A carriage of about 8 kg is lifted by springs 40 times a minute until it meets an adjustable stop screw. This part is what the screw meets.

It stands on the carriage's flat top. An M8 screw comes up through the carriage and projects 15 mm; take its axis as the datum. The stop screw hangs from above, 10 mm thick, with its axis 8 mm to one side and 14 mm across. With the carriage down, its end is 112 mm above the carriage's top, and it must stop the carriage after 20 mm of travel.

The carriage may arrive at up to 140 mm/s. The contact height sets the length of a product, so it must not wear or work loose. Sixty a year.

The face has to stand 112 - 20 = 92 mm above the carriage. The stop screw is sqrt(8² + 14²) = 16 mm off the axis and 5 mm in radius, so the face must reach out about 21 mm. That gives a head of 44 mm diameter, 16 mm thick.

Below it a 16 mm stem is enough around the M8 thread, which is 18 mm deep for the 15 mm of screw. Bar of the full diameter would weigh 1.1 kg; this weighs 0.3, and all of it moves on every cycle.

It is turned from C45, and the face where the screw strikes must be induction-hardened to 50 to 55 HRC: left soft, it would be hammered down little by little, and the product's length would drift. Four blind holes round the head take a tommy bar, so a fitter can hold the anvil while the screw below is pulled tight. That screw has no lock washer, so it is set with threadlocker against the blows.

The part in build123d (millimetres):

```python
"""Anvil."""

import math
from build123d import *

CARRIAGE_Z = 208
CARRIAGE_T = 20
CARRIAGE_TOP = CARRIAGE_Z + CARRIAGE_T
ANVIL_TOP = 320
PITCH = {3: 0.5, 4: 0.7, 5: 0.8, 6: 1, 8: 1.25, 10: 1.5, 12: 1.75, 14: 2, 16: 2}
LEAD = 0.5  # lead-in chamfer
Z = Vector(0, 0, 1)
CUTS = Mode.SUBTRACT


def frame(origin, z_dir, x_dir=None):
    return Location(Plane(origin=Vector(origin), x_dir=x_dir, z_dir=Vector(z_dir)))


def polar(radius, angle):
    return (radius * math.cos(math.radians(angle)), radius * math.sin(math.radians(angle)))


def circle(radius, count, start=0, centre=(0, 0)):
    return [(centre[0] + x, centre[1] + y) for x, y in (polar(radius, start + 360 * k / count) for k in range(count))]


def at(base, points, way=None):
    """Places at the points of a frame, each with its z along way."""
    return [base * (frame(p, way) if way else Pos(*p)) for p in points]


WORLD = Location()


def turned(*profile, arc=360, start=0, mode=Mode.ADD):
    """A half section of (radius, z) points, revolved about z."""
    with BuildSketch(Plane.XZ.rotated((0, 0, start))) as section:
        Polygon(*profile, align=None)
    revolve(section.sketch, Axis.Z, arc, mode=mode)


def holes(steps, points, way, lead=0, point=False):
    """Stepped holes from the points along way; steps: (diameter, depth) from the mouth inward."""
    profile, depth = [(0, 0)], 0
    for d, deep in steps:
        profile += [(d / 2 + lead, 0), (d / 2, lead), (d / 2, deep)] if lead and not depth else [(d / 2, depth), (d / 2, deep)]
        depth = deep
    profile.append((0, depth + point * steps[-1][0] / 2 / math.tan(math.radians(59))))
    tool = Solid.revolve(Face(Wire.make_polygon([(r, 0, z) for r, z in profile])), 360, Axis.Z)
    with Locations(*at(WORLD, points, way)):
        add(tool, mode=CUTS)


def tap(m, points, depth, way=-Z):
    """A blind tapped hole: the tap drill goes three pitches further."""
    holes([(m, depth), (m - PITCH[m], depth + 3 * PITCH[m])], points, way, point=True)


top = ANVIL_TOP - CARRIAGE_TOP
with BuildPart() as anvil:
    turned((0, 0), (7.5, 0), (8, LEAD), (8, top - 16), (21, top - 16), (22, top - 15), (22, top - 1), (21, top), (0, top))
    tap(8, [(0, 0, 0)], 18, Z)
    for x, y in circle(1, 4, 20):
        holes([(5.5, 6)], [(22 * x, 22 * y, top - 8)], Vector(-x, -y, 0), point=True)  # for a tommy bar

result = anvil.part
```
